Pivot for the sideways hinges in a lifting suit's thigh links.

- Fork: 40 mm wide outside, 26.2 mm gap, 8 mm holes through both cheeks.
- Between the cheeks: a 24 mm wide bar with two plastic bushes of 8 mm bore. Each bears over 9 mm, starting from the bar's side faces.
- Worst load: 42 N m that tries to tilt the bar in the fork. The bushes' flanges take the thrust along the axis.
- Motion: slow swings within a range of 64 degrees, thousands a day, without grease.
- Sweat and dust reach it.
- It must stay in place in use, yet come out for a change of bushes.
- 400 a year.

Dry plastic bushes last only on a hard, smooth shaft, and sweat rules out plain steel. Stainless 420 meets both needs: it is turned, hardened to 48 HRC, ground to 7.98 mm and passivated.

The tilting load becomes 42 N m / 33 mm = 1.27 kN at each cheek. Over the 9 mm from cheek centre to bush centre that bends the pin with 11.5 N m, or about 230 MPa, far below what the hardened steel bears.

A headed pin would need more turning, and a pressed one would be hard to draw. This pin is plain, with a groove near each end for a snap-on retaining ring. The grooves are 6 mm in diameter and 0.8 wide, and their inner edges stand 40.2 mm apart, 0.2 more than the fork. The ends reach 2.4 mm past the fork to back the rings, and have 0.5 mm chamfers for entry into the bushes.

The model, in FreeCAD:

```python
"""Hinge pin."""

import FreeCAD as App
import Part
from FreeCAD import Vector

slip = 0.02
fork_width = 40
pin_d = 8
pin_groove = 6
clip_width = 0.7
pin_end = 2.4


def ring(bore, outside, z, height, way):
    base, axis = Vector(0, 0, z), Vector(0, 0, way)
    outer = Part.makeCylinder(outside / 2, height, base, axis)
    return outer.cut(Part.makeCylinder(bore / 2, height, base, axis))


pin_half, groove_z = fork_width / 2 + pin_end, fork_width / 2 + 0.1

part = Part.makeCylinder((pin_d - slip) / 2, 2 * pin_half, Vector(0, 0, -pin_half))
part = part.makeChamfer(0.5, [e for e in part.Edges if isinstance(e.Curve, Part.Circle)])
for way in (1, -1):
    part = part.cut(ring(pin_groove, pin_d + 1, way * groove_z, clip_width + 0.1, way))

result = part
Part.show(result)
```
